This trailing arm joins a gauge wheel to the frame of a field implement. With the wheel's axis as datum, it ends against the flat face of a 150 mm high square tube 895 mm ahead, where it is welded and plates lap it above and below. It holds a welded-in spindle of 70 mm, two M10 scraper bolts 275 mm behind the axis and 25 mm above and below it, and a speed sensor on the wheel side with two M5 screws 83 mm ahead, 14 mm above and below. It must stay between 120 and 240 mm inboard of the wheel's middle, to clear tyre and crop. The wheel brings 13.5 kN upward and 6.75 kN sideways at the ground, 340 mm below the axis. Mud and stones are normal; 80 a year.

Upward load bends the arm and, because the wheel stands beside it, twists it as well. A closed tube suits both. I take 80 × 150 × 10 mm in S355, upright: 150 mm matches the tube ahead, so the lapping plates lie flat over both.

At the weld 13.5 kN × 895 mm gives 89 MPa, and the side load adds 65 MPa. Twice the load still stays below the yield of 355 MPa. The arm lies 135 to 215 mm inboard of the wheel's middle.

It is sawn to 1195 mm and drilled in a jig, so that spindle and scraper holes line up through both walls. The spindle's hole is 71 mm, 1 mm over the shank, to let it be set true before welding. The scraper holes are 20.2 mm and take welded bushes, since a tightened bolt would pull the hollow walls together. The sensor's threads go through the wheel-side wall only.

The part in CadQuery (millimetres):

```python
"""Wheel arm. x runs forward from the middle of its rear end, 300 behind the wheel's axis; the wheel stands on the -y side."""

import cadquery as cq

BAR_Y = 1510
TYRE_D = 680
WHEEL_Y = 540
WHEEL_Z = TYRE_D / 2
SLEEVE = 150
ARM_W = 80
ARM_WALL = 10
ARM_END = 240
SPINDLE_SHANK = 70
SPINDLE_PLAY = 1
BUSH_D = 20
BUSH_PLAY = 0.2
ENCODER_SCREWS = [(83, -14), (83, 14)]  # forward and up from the spindle
SCRAPER_BOLTS = [(265, 315), (265, 365)]


def shifted(spots, offsets):
    return [(x + u, y + v) for x, y in spots for u, v in offsets]


def box_tube(w, h, wall, length):
    """Along x, from 0 to length; w lies along y."""
    bore = (
        cq.Workplane("YZ")
        .rect(w - 2 * wall, h - 2 * wall)
        .extrude(length)
        .edges("|X")
        .fillet(wall)
    )
    return (
        cq.Workplane("YZ")
        .rect(w, h)
        .extrude(length)
        .edges("|X")
        .fillet(2 * wall)
        .cut(bore)
    )


ARM_L = BAR_Y - SLEEVE / 2 - ARM_END
ARM_BOLTS = [(y - ARM_END, z - WHEEL_Z) for y, z in SCRAPER_BOLTS]
ARM_SPINDLE = (WHEEL_Y - ARM_END, 0)
ARM_ENCODER = shifted([ARM_SPINDLE], ENCODER_SCREWS)


def make_wheel_arm():
    face = cq.Workplane("XZ", origin=(0, -ARM_W / 2, 0))
    return (
        box_tube(ARM_W, SLEEVE, ARM_WALL, ARM_L)
        .copyWorkplane(face)
        .pushPoints([ARM_SPINDLE])
        .hole(SPINDLE_SHANK + SPINDLE_PLAY, ARM_W)
        .pushPoints(ARM_BOLTS)
        .hole(BUSH_D + BUSH_PLAY, ARM_W)
        .pushPoints(ARM_ENCODER)
        .hole(5, ARM_WALL)
    )


result = make_wheel_arm()
```
